After a session, a glowing stub of moxa and its ash are tipped into a box on top of the therapy cart. A robot arm also shakes ash down over it. Staff lift it out by hand to empty it.

- It stands on a steel plate, in a round hole of 104 mm through a 3 mm plastic top. The hole must keep it in place while the cart rolls.
- The burner that is held over it has a mouth of 78 mm.
- The stub is 30 mm in diameter and about 10 mm long, at up to 600 °C. Fine ash from a day's sessions collects with it.
- A tablet's edge is 70 mm from the hole's centre.

It must survive being dropped and washed, and needs a hold for the fingers above the plastic. No lid. We need 1,500 a year.

Embers rule out plastic, and a seam would hold tar, so this is a seamless bowl. It is spun from 0.8 mm 304 over a chuck, a cheap tool that suits 1,500 a year.

The foot is about 102 mm across and drops into the 104 mm hole with 1 mm all round. It stands on the steel plate, so the hot floor doesn't rest on the plastic.

The wall leans out by 4 degrees, which frees the bowl from the chuck, and reaches 110 mm across at the top. The burner's 78 mm mouth fits over the opening with room for a poor aim. At 60 mm deep it holds about half a litre.

A flat rim, 128 mm across, stands nearly 58 mm above the plastic and overhangs the wall by 9 mm. The fingers lift it there, away from the floor where the stub lies, and it still clears the tablet by 6 mm. The inside bends are 3 mm, so ash wipes out.

The part in CadQuery (millimetres):

```python
"""Ash box."""

import math
import cadquery as cq

ASH_BOX = (110, 60, 0.8)
ASH_RIM = 128


def lean(height, angle):
    return height * math.tan(math.radians(angle))


ASH_BENDS = (3, 3)

(d, deep, t), (heel, brim) = ASH_BOX, ASH_BENDS
r, foot = d / 2, d / 2 - lean(deep, 4)

section = cq.Sketch().polygon(
    [
        (0, 0),
        (foot, 0),
        (r, deep),
        (ASH_RIM / 2, deep),
        (ASH_RIM / 2, deep + t),
        (r - t, deep + t),
        (foot - t, t),
        (0, t),
        (0, 0),
    ]
)
for x, y, bend in (
    (foot, 0, heel + t),
    (r, deep, brim),
    (r - t, deep + t, brim + t),
    (foot - t, t, heel),
):
    corner = cq.selectors.NearestToPointSelector((x, y, 0))
    section = section.reset().vertices(corner).fillet(bend)

result = cq.Workplane("XZ").placeSketch(section.reset()).revolve(360, (0, 0, 0), (0, 1, 0))
```
